We need the short bars of a welded jaw frame: two per frame, two frames per clamp, 480 a year.

The long bars of the frame are square tube, 60 mm with a 5 mm wall, with their axes 200 mm apart. Your bar joins them at the frame's corners, in the same plane and at right angles, and must leave 140 mm free between them for the clamp's linkage.

At its middle, a 60 mm square tube stands on its outer side and carries the jaw's pivot, 70 mm from your bar's axis. In the worst grip that pivot brings 10.3 kN in the plane of the frame and 6.8 kN square to it. On the frame's lower bar the tube carries the pad instead, with 4.9 kN square to the frame, 132 mm from the bar's axis. Weld spatter and paint are fine; open tube ends are not.

Bending comes from two sides here, with a twist on top, which suits a square tube. I take S355 tube of 60 x 60 x 5 mm, so its walls meet those of the long bars all round.

Both ends are sawn at 45 degrees. A mitre closes the ends of both tubes at once, without caps, and gives one continuous weld round the corner. On its axis the bar is 200 mm long, 260 mm along the outer face and 140 mm along the inner.

As a simple beam over 200 mm, the middle sees 515 N m in the frame's plane and 340 N m across it. With a section modulus of 16,800 mm³, the two add up to 51 MPa at most, near a corner. That is the upper bar. The lower one bends less but is twisted more: 4.9 kN x 132 mm splits to both ends and gives 11 MPa of shear. The saw does the whole job: there are no holes to drill.

The model, in FreeCAD:

```python
"""Cross bar."""

from math import radians, tan

import FreeCAD as App
import Part
from FreeCAD import Vector

JAW_TUBE = (60, 60, 5)
JAW_W = 260


def rounded_bar(w, h, radius, x, length):
    """Bar along X, centred on the X axis, with its long edges rounded."""
    bar = Part.makeBox(length, w, h, Vector(x, -w / 2, -h / 2))
    return bar.makeFillet(radius, [e for e in bar.Edges if e.BoundBox.XLength > length / 2])


def box_section(tube, x, length):
    """EN 10219 hollow section: outside corners of twice the wall."""
    w, h, wall = tube
    outside = rounded_bar(w, h, 2 * wall, x, length)
    inside = rounded_bar(w - 2 * wall, h - 2 * wall, wall, x, length)
    return outside.cut(inside)


CROSS_BAR_L = JAW_W - JAW_TUBE[0]
tube = JAW_TUBE
length = CROSS_BAR_L
start = -45
end = 45

reach = tube[0]
lean = [reach * tan(radians(a)) for a in (start, end)]
bar = box_section(tube, -reach, length + 2 * reach)

# Mitred ends
outline = Part.makePolygon([
    Vector(-lean[0], -reach, -reach),
    Vector(length - lean[1], -reach, -reach),
    Vector(length + lean[1], reach, -reach),
    Vector(lean[0], reach, -reach),
    Vector(-lean[0], -reach, -reach),
])
mitre = Part.Face(outline).extrude(Vector(0, 0, 2 * reach))

result = bar.common(mitre)
Part.show(result)
```
